- Guards two toothed belts at the back of a robot's elbow from welding dust, fingers and knocks.
- Closes against a flat case face. Datum: the large pulleys' axis on that face; y sideways, z up, x outward.
- The face's outline joins arcs of 18 about (−72, −72), (−40, −72), (−72, 64), of 20 about (148, ±48), and a hollow one of 20 about (2, −88).
- M4 threads at (−80, −78), (−80, 72), (70, 64), (70, −60), (160, 0).
- Large pulleys with belts: 78 mm across. Motor pulleys: 23 mm across at (128, ±31), up to x 27. The central shaft ends at x 28.
- Sockets 20 mm across stand outside at (112, 84) and (146, 82).
- Removed at each belt check. 1,000 a year.

The cover takes no working load, but it is at the outermost rear of the arm and will be hit. A sand casting in A356 with 4 mm walls gives a stiff shell in this irregular outline, and at 1,000 a year it needs only a pattern.

It follows the case's outline, so the two edges meet flush and the sockets above stay free. It is 34 mm deep. With a 4 mm roof, the inside reaches x 30 and clears the turning shaft by 2 mm.

The sides have 1° of draft, and the outer edge is rounded by 3 mm so it doesn't chip or catch.

Five solid columns, about 16 mm across, stand at the threads. They carry the screw force straight to the case, where a thin roof would bend. Counterbores 7 mm deep sink the M4 heads out of harm's way. The rim is milled to sit tight on the case.

The part in build123d (millimetres):

```python
"""Belt cover. The case's face lies at x 170 here, not 0; y and z count from the large pulleys' axis."""

import math
from functools import cache
from typing import NamedTuple
from build123d import *

X, Y, Z = Vector(1, 0, 0), Vector(0, 1, 0), Vector(0, 0, 1)
PLANES = {"X": Plane.YZ, "Y": Plane.XZ, "Z": Plane.XY}
WAYS = {"X": X, "Y": Y, "Z": Z}
CUT = Mode.SUBTRACT
PITCH = {3: 0.5, 4: 0.7, 5: 0.8, 6: 1, 8: 1.25, 10: 1.5, 12: 1.75, 16: 2}
TAP_DRILL = {3: 2.5, 4: 3.3, 5: 4.2, 6: 5, 8: 6.8, 10: 8.5, 12: 10.2, 16: 14}
CLEARANCE = {3: 3.4, 4: 4.5, 5: 5.5, 6: 6.6, 8: 9, 10: 11, 16: 18}
COUNTERBORE = {3: 6.5, 4: 8, 5: 10, 6: 11, 8: 15, 10: 18}
LEAD_IN = 0.5
DRAFT = 1


def polar(radius, angle, centre=(0, 0)):
    return (centre[0] + radius * math.cos(math.radians(angle)), centre[1] + radius * math.sin(math.radians(angle)))


def heading(a, b):
    return math.degrees(math.atan2(b[1] - a[1], b[0] - a[0]))


def inset(corners, by):
    return [(x, y, r - by) for x, y, r in corners]


def outline(corners):
    """Arcs (x, y, radius), anticlockwise, joined by their tangents; a hollow corner has a negative radius."""
    if len(corners) == 1:
        return Wire.make_circle(corners[0][2], Plane(origin=(*corners[0][:2], 0)))
    pairs = list(zip(corners, corners[1:] + corners[:1]))
    normals = [heading(a, b) - math.degrees(math.acos((a[2] - b[2]) / math.dist(a[:2], b[:2]))) for a, b in pairs]
    edges = []
    for k, (a, b) in enumerate(pairs):
        start, end = normals[k - 1], normals[k]
        sweep = (end - start) % 360 if a[2] > 0 else -((start - end) % 360)
        if a[2]:
            edges.append(Edge.make_three_point_arc(*(polar(a[2], t, a) for t in (start, start + sweep / 2, end))))
        edges.append(Edge.make_line(polar(a[2], end, a), polar(b[2], end, b)))
    return Wire(edges)


def pad(axis, corners, start, end, draft=0, radius=0, mode=Mode.ADD):
    """Extrudes an outline along an axis; draft narrows it toward the end, and radius rounds that end's edge."""
    way, lean = WAYS[axis], abs(end - start) * math.tan(math.radians(draft))
    first, last = (Pos(way * at) * (PLANES[axis] * outline(inset(corners, by))) for at, by in ((start, 0), (end, lean)))
    solid = Solid.make_loft([first, last], ruled=True) if draft else Solid.extrude(Face(first), way * (end - start))
    if radius:
        solid = solid.fillet(radius, [e for e in solid.edges() if abs(e.center().dot(way) - end) < 1e-4])
    add(solid, mode=mode)


class Hole(NamedTuple):
    kind: str  # drill, ream, tap, seat (bored to H7) or recess
    at: Vector
    way: Vector  # into the metal
    d: float
    depth: float
    through: bool = False
    sink: float = 0  # depth of a counterbore
    sink_d: float = 0
    pitch: float = 0

    @property
    def core(self):
        if self.kind == "ream":
            return round(self.d - (0.2 if self.d <= 13 else 0.5), 1)
        return TAP_DRILL[self.d] if self.pitch == PITCH.get(self.d) else round(self.d - self.pitch, 1)


def clear(at, way, m, depth, sink=0):
    return Hole("drill", Vector(at), way, CLEARANCE[m], depth, True, sink, COUNTERBORE[m] if sink else 0)


def bore(holes):
    """Cuts the holes, with counterbores, tap run-outs and the lead-in of each seat."""
    tools = []
    for h in holes:
        r = h.d / 2
        side = [(r, 0), (r, h.depth)]
        if h.kind in ("seat", "ream"):
            side[:1] = [(r + LEAD_IN, 0), (r, LEAD_IN)]
        if h.sink:
            side[:1] = [(h.sink_d / 2, 0), (h.sink_d / 2, h.sink), (r, h.sink)]
        if h.kind == "tap" and not h.through:
            side += [(h.core / 2, h.depth), (h.core / 2, h.depth + 2 * h.pitch)]
        if h.kind == "ream" and not h.through:
            side += [(h.core / 2, h.depth), (h.core / 2, h.depth + 1)]
        tip = side[-1][1] + {"ream": 0.36, "drill": 0.6}.get(h.kind, 0) * r * (not h.through)
        section = Face(Wire.make_polygon([(x, 0, z) for x, z in [(0, 0), *side, (0, tip)]]))
        tools.append(Plane(h.at, z_dir=h.way) * Solid.revolve(section, 360, Axis.Z))
    add(tools, clean=False, mode=CUT)


BELT_SEAT = 170
TAIL = 204
BELT_CASE = [(-72, -72, 18), (-40, -72, 18), (2, -88, -20), (148, -48, 20), (148, 48, 20), (-72, 64, 18)]
BELT_SCREWS = [(-80, -78), (-80, 72), (70, 64), (70, -60), (160, 0)]
BELT_COVER_HOLES = [clear((TAIL, *p), -X, 4, TAIL - BELT_SEAT, 7) for p in BELT_SCREWS]


@cache
def belt_cover_casting():
    with BuildPart() as room:
        pad("X", inset(BELT_CASE, 4), BELT_SEAT, TAIL - 4, DRAFT, 3)
        for p in BELT_SCREWS:
            pad("X", [(*p, 8)], TAIL, BELT_SEAT, DRAFT, mode=CUT)
    with BuildPart() as cover:
        pad("X", BELT_CASE, BELT_SEAT, TAIL, DRAFT, 3)
        add(room.part, mode=CUT)
    return cover.part


with BuildPart() as cover:
    add(belt_cover_casting())
    bore(BELT_COVER_HOLES)

result = cover.part
```
